A navigation laser on a driverless tow tractor stands on a steel tube, 60 x 40 mm and 517 mm long, which must be set exactly upright and stay so. This part is welded under the tube and joins it to three M10 studs that rise from a steel plate below; from the tube's axis, with x forward along its 60 mm side, they stand at (-52, 0) and (16, ±48) mm. About 12 mm is free under it for nuts 8.4 mm high and 16 mm across flats, the tube is powder-coated after welding, and someone may lean on the top of the laser with 100 N, 685 mm up. 150 a year, for indoor use.

Three studs define a plane, so nuts above and below the foot level the mast without straining it. The foot is then a flat plate with clearance holes: S235, to weld to the tube, laser-cut 8 mm thick. The lower nuts leave 3.6 mm for adjustment.

A lean of 100 N at 685 mm is 68.5 N·m. Over the 68 mm between the front and rear studs, the single rear stud takes 1010 N, 22 mm from the tube. The plate is 91 mm wide there, but the tube's wall holds only 40 mm of it. If that strip takes the whole load, the stress is about 52 MPa, against a yield strength of 235 MPa. The thickness serves stiffness and flatness after welding.

The outline is a blunt triangle round the studs, with 18 mm from each outer stud to the side edge and 12 mm corner radii. The stud holes are 11 mm. A fourth, in the middle, vents the tube, which would otherwise be closed at this end when it is coated and baked.

CAD program (CadQuery, mm):

```python
"""Mast foot. It is levelled between nuts on three studs.."""

import cadquery as cq

MAST_X = 1450
MAST_TUBE = (60, 40, 3, 6)
MAST_STUDS = [(1398, 0), (1466, -48), (1466, 48)]
FOOT_T = 8
FOOT_RIM = 18
CLEAR = {3: 3.4, 4: 4.5, 5: 5.5, 6: 6.6, 8: 9, 10: 11, 12: 13.5, 16: 17.5}


def moved(points, by):
    return [(x + by[0], y + by[1]) for x, y in points]


(rear, _), _, (front, half) = moved(MAST_STUDS, (-MAST_X, 0))
side = [(rear - FOOT_RIM, FOOT_RIM), (0, half + FOOT_RIM), (MAST_TUBE[0] / 2 + 6, half + FOOT_RIM)]

result = (
    cq.Workplane("XY")
    .polyline(side + [(x, -y) for x, y in side[::-1]])
    .close()
    .extrude(FOOT_T)
    .edges("|Z")
    .fillet(12)
    .faces(">Z")
    .workplane(origin=(0, 0, 0))
    .pushPoints([(rear, 0), (front, -half), (front, half), (0, 0)])  # the middle one vents the tube
    .hole(CLEAR[10])
)
```
